Eight of these a year: the end fitting of the rods that keep a rover's steering units upright.

Take the pivot's axis as datum. A plain polymer bush, 8 x 10 x 12 mm long, turns on a fixed post in a gap 12.6 mm wide, and the fitting must hold that bush. The rod is a tube of 10 mm outside and 8.4 mm inside diameter. Its end stands 13 mm from the pivot, square to it. A 2.5 mm spring pin crosses the tube 6 mm from its end, parallel to the pivot, and the joint is also bonded.

The rod pushes and pulls with up to 440 N while it swings slowly through 50°. There is sand and dust about, and no lubrication.

The load runs straight from the bush into the tube, so the fitting is a ring with a short neck and a plug. It is milled from a block of 6061-T6.

The ring is 14 mm across round a 10 mm bore, which leaves 2 mm of metal on either side. At 10 mm thick that is 40 mm², and 440 N gives 11 MPa. The bush is 12 mm long, so it stands 1 mm proud on both sides. The plastic then rubs against the gap's cheeks and the aluminium does not.

The neck is as wide as the tube, 10 mm, blends into the ring, and ends in a flat shoulder 13 mm from the pivot. From there the plug runs 12 mm into the tube. Its 8.25 mm diameter leaves 0.15 mm for adhesive, and the cross hole lies halfway along it.

CAD program (CadQuery, mm):

```python
"""Link eye."""

import cadquery as cq

LEAD = 0.4  # lead-in of seats and shaft ends
BOND = 0.15
SPRING_PIN = 2.5

EYE_BUSH_OD = 10
LINK_D = 10
LINK_WALL = 0.8
EYE_R = 7
EYE_L = 13
EYE_SPIGOT = 12


def keyhole(d, width, length, thickness, blend=4.5):
    """A circle with a straight neck that reaches length from its centre."""
    neck = cq.Workplane("XY").box(length, width, thickness, centered=(False, True, True))
    body = cq.Workplane("XY").circle(d / 2).extrude(thickness / 2, both=True).union(neck)
    return body.edges("|Z").edges("<X").fillet(blend)


def spigot(x, bore, length, pin):
    """A plug that is bonded into a tube of that bore, and clocked by a cross pin along z."""
    plug = (
        cq.Workplane("YZ", origin=(x, 0, 0))
        .circle((bore - BOND) / 2)
        .extrude(length)
        .faces(">X")
        .chamfer(LEAD)
    )
    cross_pin = (
        cq.Workplane("XY", origin=(x + length / 2, 0, 0))
        .circle(pin / 2)
        .extrude(bore / 2, both=True)
    )
    return plug.cut(cross_pin)


eye = (
    keyhole(2 * EYE_R, LINK_D, EYE_L, LINK_D)
    .union(spigot(EYE_L, LINK_D - 2 * LINK_WALL, EYE_SPIGOT, SPRING_PIN))
    .faces(">Z")
    .workplane(origin=(0, 0, 0))
    .cskHole(EYE_BUSH_OD, EYE_BUSH_OD + 2 * 0.3, 90)
)

result = eye
```
